- The side plate of a hollow cross arm that bolts to the end of a machine's main beam. 200 a year.
- Datum: the beam's centre line; y along the arm, z up.
- Beam flange: 402 wide, full height of the arm. M20 at (±135, ±125), (0, ±125), (±135, 0); 16 mm dowels at (±135, 62). A 20 mm backing plate lies inside.
- Cables come through the flange by a 150 mm window.
- Top and floor plates lie at z ±190. Mounting pads close the ends at 45 degrees: through (−621, 190) and (−1,001, −190), and through (692, 190) and (1,012, −130). A short upright plate closes y = 1,012 below that.
- Cross walls 10 thick stand at y ±300 and ±595, tabbed into this plate from z −100 to 115.
- The joint carries up to 14.2 kN m about the datum line and must sit flat after the arm is welded.

Welding pulls a long plate out of flat, and the joint to the beam can't follow it. So the plate is 12 mm thick, and a band 406 wide across its middle is milled down by 2 once the arm is welded. That leaves 10 mm under a true seat, with 2 mm of room each side of the flange.

Outline, window and slots are laser-cut in S235. The slots are 10.3 mm wide, so the cross walls' tabs set the arm's shape before any weld is laid.

Eight 22 mm holes take the M20 screws. Their radii add up to 1.26 m, so friction at each screw must hold 14.2 / 1.26 = 11.3 kN. At a friction of 0.15 that takes 11.3 / 0.15 = 75 kN of clamp, and an M20 of grade 10.9 can be tightened to 150. Two dowel holes are reamed to 16, in line with the backing plate, so that an arm can be changed and come back to place.

The model, in build123d:

```python
"""Arm inner side, drawn flat: x here is the brief's y, y is its z, and z runs from the plate's inside face toward the beam."""

from collections import namedtuple
from functools import cache
from math import cos, hypot, radians, sin
from build123d import *

LOADING_HEIGHT = 1024.4
STATION_OFFSET = 1000  # beam's middle to the station axis, on which the work turns over each sloped end
SLOPE = 45  # of the arms' ends
WALL = 10
BEAM_Z = 885
BEAM_H = 400
TAB_PLAY = 0.3
FLANGE_W = 402
ARM_BOLT, ARM_DOWEL, CABLE_WINDOW = (135, 125), (135, 62), 150
ARM_BULKHEADS = (-595, -300, 300, 595)
ARM_SIDE_TAB = (-100, 115)
ARM_SEAT = (FLANGE_W + 4, 2)  # milled in the inner side after welding, which is thicker by as much
PAD_T, HEAD_PAD_N, TAIL_PAD_N = 20, -212, -162  # the pads' faces, from the station axis
NOSE_TOP = -140
CLEAR = {3: 3.4, 4: 4.5, 5: 5.5, 6: 6.6, 8: 9, 10: 11, 12: 13.5, 16: 17.5, 20: 22}
LOW = (Align.CENTER, Align.CENTER, Align.MIN)


def corners(x, y, about=(0, 0)):
    return [(about[0] + a * x, about[1] + b * y) for a, b in ((1, 1), (-1, 1), (-1, -1), (1, -1))]


def up(z):
    return Pos(0, 0, z)


def level(z):
    return Plane.XY.offset(z)


Holes = namedtuple("Holes", "kind face spots d depth through head pitch")


def plain(face, spots, d, depth, head=None):
    """Through holes; head is a counterbore (diameter, depth) or a countersink (diameter, None)."""
    return Holes("plain", face, list(spots), d, depth, True, head, None)


def reamed(face, spots, d, depth, through=False):
    return Holes("ream", face, list(spots), d, depth, through, None, None)


def pilot_of(holes):
    """Diameter and full depth of the drill that opens a hole."""
    if holes.kind == "tap":
        return round(holes.d - holes.pitch + 0.01, 1), holes.depth + 2.5 * holes.pitch
    return (holes.d - 0.2, holes.depth + 1.5) if holes.kind == "ream" else (holes.d, holes.depth)


def drill(*patterns):
    """Takes patterns of holes out of the part being built."""
    for holes in patterns:
        r, (pilot, deep) = holes.d / 2, pilot_of(holes)
        form = [(0, 0), (r, 0), (r, -holes.depth)]
        if holes.head:
            wide, sunk = holes.head
            form[1:2] = [(wide / 2, 0), (wide / 2, -sunk), (r, -sunk)] if sunk else [(wide / 2, 0), (r, r - wide / 2)]
        if holes.through:
            form.append((0, -holes.depth))
        else:
            form[-1:] = [form[-1], (pilot / 2, -holes.depth), (pilot / 2, -deep)] if holes.kind == "tap" else [(r, -deep)]
            form.append((0, -deep - 0.3 * pilot))
        cutter = turned(form)
        with Locations(*seats(holes, sunk=False)):
            add(cutter, mode=Mode.SUBTRACT)


def seats(holes, lift=0, sunk=True):
    """Where the heads of the screws bear."""
    deep = holes.head[1] or 0 if holes.head and sunk else 0
    return [holes.face.location * Pos(x, y, lift - deep) for x, y in holes.spots]


def section(points, rounds=(), radius=0):
    """A polygon, with the corners named in rounds filleted."""
    with BuildSketch() as sketch:
        Polygon(*points, align=None)
        if rounds:
            fillet([v for v in sketch.vertices() if any(hypot(v.X - x, v.Y - y) < 0.01 for x, y in rounds)], radius)
    face = sketch.sketch.face()
    return face if face.normal_at().Z > 0 else -face


def turned(profile, rounds=(), radius=0):
    with BuildPart() as part:
        revolve(Plane.XZ * section(profile, rounds, radius), Axis.Z)
    return part.part


ARM_BOLTS = corners(*ARM_BOLT) + [(0, ARM_BOLT[1]), (0, -ARM_BOLT[1]), (ARM_BOLT[0], 0), (-ARM_BOLT[0], 0)]
ARM_DOWELS = [ARM_DOWEL, (-ARM_DOWEL[0], ARM_DOWEL[1])]
ARM_IN = BEAM_H / 2 - WALL


def reach(n, z):
    """How far from the beam's middle a plane of the slope, n off the station axis, lies at z above the beam's middle."""
    return STATION_OFFSET + (n + (LOADING_HEIGHT - BEAM_Z - z) * cos(radians(SLOPE))) / sin(radians(SLOPE))


HEAD_BACK, TAIL_BACK = HEAD_PAD_N - PAD_T, TAIL_PAD_N - PAD_T
HEAD_FLOOR_END, NOSE_Y = -reach(HEAD_BACK, -ARM_IN), reach(TAIL_BACK, NOSE_TOP)


def arm_side():
    """A side plate's outline (y, z) with its slots."""
    outline = [
        (HEAD_FLOOR_END, -ARM_IN), (NOSE_Y - WALL, -ARM_IN), (NOSE_Y - WALL, NOSE_TOP + WALL), (reach(TAIL_BACK, ARM_IN), ARM_IN), (-reach(HEAD_BACK, ARM_IN), ARM_IN)]
    with BuildSketch() as sketch:
        Polygon(*outline, align=None)
        with Locations(*[(y, sum(ARM_SIDE_TAB) / 2) for y in ARM_BULKHEADS]):
            Rectangle(WALL + TAB_PLAY, ARM_SIDE_TAB[1] - ARM_SIDE_TAB[0], mode=Mode.SUBTRACT)
    return sketch.sketch


def arm_joint_holes(t):
    return {"bolts": plain(level(t), ARM_BOLTS, CLEAR[20], t), "dowels": reamed(level(t), ARM_DOWELS, 16, t, True)}


INNER_SIDE_HOLES = arm_joint_holes(WALL)


@cache
def make_arm_inner_side():
    with BuildPart() as part:
        extrude(arm_side(), WALL + ARM_SEAT[1])
        with Locations(up(WALL)):
            Box(ARM_SEAT[0], BEAM_H, ARM_SEAT[1], align=LOW, mode=Mode.SUBTRACT)
        Cylinder(CABLE_WINDOW / 2, WALL, align=LOW, mode=Mode.SUBTRACT)
        drill(*INNER_SIDE_HOLES.values())
    return part.part


result = make_arm_inner_side()
```
